Design the raised seat for a motor's power socket. Take the centre of its foot as datum.

Below is the motor's flat top, 45 mm wide, with a 12 mm lead hole 6 mm behind centre and an earth screw 8.5 mm in front of it, whose head stands 4.4 mm high. Above sits a socket with a 39 mm square flange and a 24 mm body that reaches 6 mm down, its pins 10 mm. Four M3 screws on a 31 mm square pass from the socket into the motor.

Four 2.2 mm leads need room for a full turn inside, so that the socket can be lifted for soldering. A 1 mm rubber gasket lies at each end, to be pressed to 0.8 mm. It has a 26 mm opening, and 5.8 mm holes round the screws.

The socket must be earthed through this piece. Both the motor's housing and the socket are painted black. Outside it meets water jets. The live leads carry 310 V. Yearly need: 20,000.

The leads decide the height. With 25 mm there is room for a turn between the earth screw's head and the pins. An open box of this kind die-casts well in A380, with the hollow drawn out downwards.

The box is 41.5 mm square at its foot, with a 3 mm roof and a 26.5 mm hole for the socket's body. Inside, a round well of 34 mm and bays 21 mm wide leave solid metal round each screw. That also leaves the lower gasket a land of 2 mm between every screw hole and the live leads.

At both ends, bosses of 5.4 mm stand 0.8 mm proud round the screws. They pass through the gaskets and touch metal, which earths the socket and stops the squeeze at 0.8 mm. They are masked when the piece is painted. The motor's top and the underside of the socket's flange must be bare as well where the bosses land, 5.8 mm across round each screw; on paint, the socket would not be reliably earthed.

The 3.4 mm screw holes are cored from both ends and drilled out, since thin cores 26.6 mm long would bend.

The model, in FreeCAD:

```python
"""Pedestal."""

import math

import FreeCAD as App
import Part
from FreeCAD import Vector

M3_CLEAR = 3.4
CAN_WALL = 3
CORNERS = ((1, 1), (-1, 1), (-1, -1), (1, -1))
DRAFT_IN = 3
GASKET_GAP = 0.8
PEDESTAL_W = 41
PEDESTAL_H = 25
SOCKET_PITCH = 31
SOCKET_HOLE = 26
PEDESTAL_ROOM = 36.5
PEDESTAL_BAY = 21
PEDESTAL_WELL = 34
PEDESTAL_BOSS_D = 5.4  # bare bosses reach through the gaskets: they earth the pedestal and set the squeeze


def outline(width, height, radius, z):
    """A rectangle about the Z axis, with its corners rounded."""
    x, y = width / 2 - radius, height / 2 - radius
    arcs = []
    for cx, cy, start in ((x, y, 0), (-x, y, 90), (-x, -y, 180), (x, -y, 270)):
        points = []
        for angle in (start, start + 45, start + 90):
            a = math.radians(angle)
            points.append(Vector(cx + radius * math.cos(a), cy + radius * math.sin(a), z))
        arcs.append(points)
    edges = []
    for i, points in enumerate(arcs):
        edges.append(Part.Arc(*points).toShape())
        edges.append(Part.LineSegment(points[2], arcs[(i + 1) % 4][0]).toShape())
    return Part.Wire(edges)


def pad(width, height, radius, depth, taper):
    """A rounded block that stands on XY and narrows upwards."""
    inset = depth * math.tan(math.radians(taper))
    bottom = outline(width, height, radius, 0)
    top = outline(width - 2 * inset, height - 2 * inset, radius - inset, depth)
    return Part.makeLoft([bottom, top], True, True)


def disc(at, d, depth, taper, way=1):
    """A round boss that narrows away from its base, up or down."""
    r = d / 2
    return Part.makeCone(r, r - depth * math.tan(math.radians(taper)), depth, at, Vector(0, 0, way))


SOCKET_SCREWS = [(sx * SOCKET_PITCH / 2, sy * SOCKET_PITCH / 2) for sx, sy in CORNERS]

part = pad(PEDESTAL_W + 0.5, PEDESTAL_W + 0.5, 2.5, PEDESTAL_H, 1)

# Hollow from below, round a boss for each screw
for size in ((PEDESTAL_ROOM, PEDESTAL_BAY), (PEDESTAL_BAY, PEDESTAL_ROOM)):
    part = part.cut(pad(*size, 2, PEDESTAL_H - CAN_WALL, 1.5))
part = part.cut(disc(Vector(0, 0, 0), PEDESTAL_WELL, PEDESTAL_H - CAN_WALL, 2))
part = part.cut(disc(Vector(0, 0, PEDESTAL_H - CAN_WALL), SOCKET_HOLE + 0.5, CAN_WALL, DRAFT_IN))

bosses = [
    disc(Vector(x, y, z), PEDESTAL_BOSS_D, GASKET_GAP, DRAFT_IN, way)
    for z, way in ((0, -1), (PEDESTAL_H, 1))
    for x, y in SOCKET_SCREWS
]
part = part.multiFuse(bosses).removeSplitter()

for x, y in SOCKET_SCREWS:
    part = part.cut(Part.makeCylinder(M3_CLEAR / 2, PEDESTAL_H + 2 * GASKET_GAP, Vector(x, y, -GASKET_GAP)))

result = part.removeSplitter()
Part.show(result)
```
